- Job: insulates the live underside of a thermostat's switch from the earthed cover, and closes the switch body against dirt.
- Datum: dial axis on the cover's front face.
- Cover: 44 wide, y from -27 to 27, with a 25 wide tongue to y = -37 and an earth tab, 6.3 wide, from y = 27 outward.
- Switch body, pressed onto this part: 36.4 wide from y = -18 to 22, and 25 wide to y = -37.
- Bracket legs at the sides: inner faces at x = ±18.5, for y within ±8.
- Four 2.9 screws pass at (±14, ±13.5), and a moving 5 mm button on the axis.
- Live screw heads end 2.07 above the cover at (±10, -25), at 125 V.
- Their terminals, also live and 6.3 wide, run out along y = -25 to x = ±22, with undersides 3.9 above the cover.
- Air up to 80 C.
- 100,000 a year.

Live screw heads stand only 2.07 mm over earthed steel, so a solid sheet between them is worth having. Flame-retardant polycarbonate film, 0.5 mm thick, stands 80 C and leaves 1.57 mm of air above it. It is flat, so a steel-rule die cuts it in one stroke, with rounded corners.

The outline follows the switch body: 36.4 mm wide between the bracket's legs, which leaves 0.3 mm at each side, and 25 mm wide out to y = -37. Near the terminals it widens to 39 mm, to cover more of the steel below them.

The button's hole is 6 mm, so the film can't rub on it, and the screw holes are 3.4 mm. The clamp screws hold the sheet, and it needs no fastening of its own. At the other end it runs out to y = 32.5, with a 12 mm gap for the earth tab and its receptacle.

The part in CadQuery (millimetres):

```python
"""Liner. Closes the switch body from below and lies between the terminals and the cover; its far end stands out past the cover."""

import cadquery as cq

case_t = 1
cover_l = 54
play = 0.3  # beside folded or moulded faces
button_hole = 6
clamp_hole = 3.4
wall_y = (cover_l - case_t) / 2
bracket_t = 1
bracket_w = 39
sheet_t = 0.5
barrier_w = 44
liner_end = 32.5
earth_room = 12
body_front = -18
body_rear = 22
nose_w = 25
nose_y = -37
clamp_x = 14
clamp_y = -13.5
body_w = bracket_w - 2 * (bracket_t + play)
contact_y = -25


def both_sides(half):
    return [(-x, y) for x, y in reversed(half)] + half


clamps = both_sides([(clamp_x, clamp_y), (clamp_x, -clamp_y)])


def span(width, y0, y1, x=0):
    """A rectangle about x, from y0 to y1."""
    return cq.Workplane("XY").center(x, (y0 + y1) / 2).rect(width, abs(y1 - y0))


liner = (
    span(nose_w, nose_y, liner_end).extrude(sheet_t)
    .union(span(body_w, contact_y, body_rear).extrude(sheet_t))
    .union(span(barrier_w, cover_l / 2, liner_end).extrude(sheet_t))
    .union(span(bracket_w, -cover_l / 2, body_front).extrude(sheet_t))
    .cut(span(earth_room, wall_y, liner_end).extrude(sheet_t))
)
liner = liner.edges("|Z").filter(lambda e: e.Center().y < liner_end - 1).fillet(0.5)
liner = liner.edges("|Z and >Y").fillet(1.5)

result = (
    liner.faces(">Z").workplane(origin=(0, 0, 0))
    .hole(button_hole)
    .pushPoints(clamps)
    .hole(clamp_hole)
)
```
